Design the arm that carries a rear motor of a camera quadcopter. One shape should serve left and right; 2,000 a year.

Datum: the motor's axis, u outward along the arm, v across.

- Motor: M3 screws at (±5.66, ±5.66), rotor 27.8 across. A 5.8 pilot on the landing foot below enters at the axis.
- A brace takes the screw at (-5.66, 5.66) with an eye of radius 3.7. Its flanks run from (-1.95, 0.6) to (-16.5, 5.05), and along u -1.95.
- Frame: one M3 screw at u -109.4, between floors 6 mm apart. A fixed finger, 4.3 wide with a round tip, points outward from u -124.45 to -119.45, with hollows of radius 1.6 at its foot.

Loads are 15 N of lift and 0.2 N m of torque at the motor. The rotor's rim must not be the first thing to hit an obstacle.

Lift bends the arm most at its frame screw. A section of 10 x 6 less a 3.2 hole sees 15 x 109.4 / 40.8 = 40 MPa, against about 120 for phenolic laminate. Six millimetres is also the space between the floors. A vertical knock of more than about 45 N at the motor would break it.

The root is a fork, 4.4 wide and 5 deep, that straddles the fixed finger with 0.05 a side, so one screw is enough.

At the motor there are three screw holes and a 6 mm relief. The fourth screw belongs to the brace, so the edge there is a seat that follows the brace's eye with 0.05 play. This leaves a web of only 1.2 between seat and relief, the thinnest place in the piece.

Three rounded corners reach about 18 from the axis, 4 beyond the rotor, and meet a wall first. Between them the edge runs straight. From the seat round to the arm's far side it stays at least 15.1 from the axis, 1.2 outside the rotor's 13.9, so a rod or post meets the arm first too. Hollows between the corners would save a little weight, but where they dip to 12.7 an upright rod thinner than about 13 strikes the rim first, and on a flank that dips to 10.6 even a thick post does. Past the seat the brace has to cover the rim likewise: its designer is asked to carry its flank along u -1.95 on to v 15.5, and to keep its outer edge at least 15 from the axis from there on.

Being flat, with no feature on either face, it is routed in one set-up and turned over for the other side.

The model, in CadQuery:

```python
"""Rear arm."""

import math
import cadquery as cq

REAR_MOTOR = (90, 110)
ARM_SCREW = (25, 22)  # both from the craft's centre; only the distance between them counts here
ARM_T = 6
M3_CLEAR = 3.2
MOTOR_CIRCLE = 16  # 16 x 16 motor seat: four M3 on this circle
SHAFT_RELIEF = 6
ARM_W = 10
ROOT_L, FORK_DEPTH, FORK_W = 15, 5, 4.4  # from the arm screw inward
LOCK_PLAY = 0.05  # round the fixed finger and the brace's eye
INSIDE_R = 1.6  # smallest hollow in 6 mm sheet
REAR_TIP = [(-20, -5, 6), (-5, -15.5, 5), (10.5, -15.5, 2.7), (18.2, 0, 2.6), (10.5, 15.5, 2.7)]  # stays outside the rotor's rim
EYE_R = 3.7  # the brace's eye round a motor screw
EYE_SEAT = [(-16.5, 5.05), (-1.95, 0.6), (-1.95, 12.5)]  # its flanks
REAR_ARM_L = math.dist(REAR_MOTOR, ARM_SCREW)


def pair(x, y):
    return [(x, y), (-x, y)]


def square(side, y=0):
    return pair(side / 2, y - side / 2) + pair(side / 2, y + side / 2)


MOTOR_HOLES = square(MOTOR_CIRCLE / math.sqrt(2))


def plate(corners, thickness):
    """A plate inside corners (x, y, radius)."""
    body = cq.Workplane("XY").polyline([c[:2] for c in corners]).close().extrude(thickness)
    for x, y, r in corners:
        body = body.edges(cq.selectors.NearestToPointSelector((x, y, thickness / 2))).fillet(r)
    return body


def both_sides(side):
    return side + [(u, -v, r) for u, v, r in reversed(side)]


def fork(length):
    """An arm's root, which straddles the fixed finger."""
    end, side, gap = -length - ROOT_L, ARM_W / 2, FORK_W / 2
    prong = [(end, side, 0.8), (end, gap, INSIDE_R + 0.1), (end + FORK_DEPTH, gap, gap - 0.1)]
    return both_sides(prong)


def arm(tip, length, motor_holes):
    return (
        plate(tip + fork(length), ARM_T)
        .faces(">Z")
        .workplane(origin=(0, 0, 0))
        .hole(SHAFT_RELIEF)
        .pushPoints([*motor_holes, (-length, 0)])
        .hole(M3_CLEAR)
    )


(u0, v0), (u1, v1), _ = EYE_SEAT
seat = [(u1 + LOCK_PLAY, 15.5, 0.5), (u1 + LOCK_PLAY, v1 - 1.5 * LOCK_PLAY, EYE_R + LOCK_PLAY), (u0, v0 - LOCK_PLAY, 3)]

result = arm(REAR_TIP + seat, REAR_ARM_L, MOTOR_HOLES[:3])  # the fourth screw passes through the brace
```
